The soft cushion of an earmuff needs a stiff base that clips into the cup. The cup's flat seat, the datum, lies between two oval lips: the outer one leaves 97.1 x 75.1 mm inside it, and the inner one measures 67.4 x 45.4 mm outside. On the inner lip, at the ends of both axes, are sprung hooks 5 mm long that reach out 1.1 mm and hold an edge 1.75 mm above the seat. A gasket in the seat, between ovals of 80.4 x 58.4 and 74.4 x 52.4 mm, pushes up with 13 N and must meet an unbroken face.

On the other side, a soft PVC film 0.25 mm thick is joined to it airtight along both edges, over an open-cell foam that has to breathe as the head presses. We need 300,000 a year, and as many again for each change of cushions.

The film decides the material: rigid PVC welds to soft PVC by high frequency, without adhesive. The seat and the film's edges are both flat, so the carrier can be a plain ring cut from sheet with a steel-rule die, which suits a part that is replaced with the cushion.

It is 1.5 mm thick; with the film on its edge, that makes the 1.75 mm which the hooks hold. The outline is 96.5 x 74.5 mm and the opening 68 x 46 mm, so it drops between the lips with 0.3 mm all round, and the hooks still catch it by about 0.8 mm.

Two holes of 3 mm let the foam breathe. They lie on the long axis, 43 mm from the middle, which is outside the gasket, so the air that passes through them does not open a path for noise into the cup.

CAD program (OpenSCAD, mm):

```openscad
// Cushion carrier.

$fn = 96;

cup_a = 50;
oval_angle = 55;
cup_b = 39;
carrier_t = 1.5;
vent_d = 3;
outer_lip = 1.45;
inner_lip = 16.3;
cut_play = 0.3;
carrier_insets = [outer_lip + cut_play, inner_lip - cut_play];
vent_places = [for (x = [1, -1]) [x * (cup_a - 7), 0]]; // the cushion breathes outside the gasket
arc_steps = 48;
eps = 0.01;

function polar(radius, angle) = radius * [cos(angle), sin(angle)];

// End and side radius of a four-arc oval with half axes a and b.
function oval_radii(a, b) =
    let (
        p = polar(1, oval_angle),
        apart = (a - b) / (p.x + p.y - 1)
    )
    [a - apart * p.x, b + apart * p.y];

// Points of an arc, without its last one.
function arc(centre, radius, start, end) = [
    for (i = [0 : arc_steps - 1])
        centre + polar(radius, start + (end - start) * i / arc_steps)
];

module oval(a, b) {
    radii = oval_radii(a, b);
    end_r = radii[0];
    side_r = radii[1];
    polygon(concat(
        arc([a - end_r, 0], end_r, -oval_angle, oval_angle),
        arc([0, b - side_r], side_r, oval_angle, 180 - oval_angle),
        arc([end_r - a, 0], end_r, 180 - oval_angle, 180 + oval_angle),
        arc([0, side_r - b], side_r, 180 + oval_angle, 360 - oval_angle)
    ));
}

module cup_oval(inset = 0) {
    oval(cup_a - inset, cup_b - inset);
}

module carrier() {
    difference() {
        linear_extrude(carrier_t)
            cup_oval(carrier_insets[0]);
        translate([0, 0, -eps])
            linear_extrude(carrier_t + 2 * eps)
                cup_oval(carrier_insets[1]);
        for (place = vent_places)
            translate([place.x, place.y, -eps])
                cylinder(d = vent_d, h = carrier_t + 2 * eps);
    }
}

carrier();
```
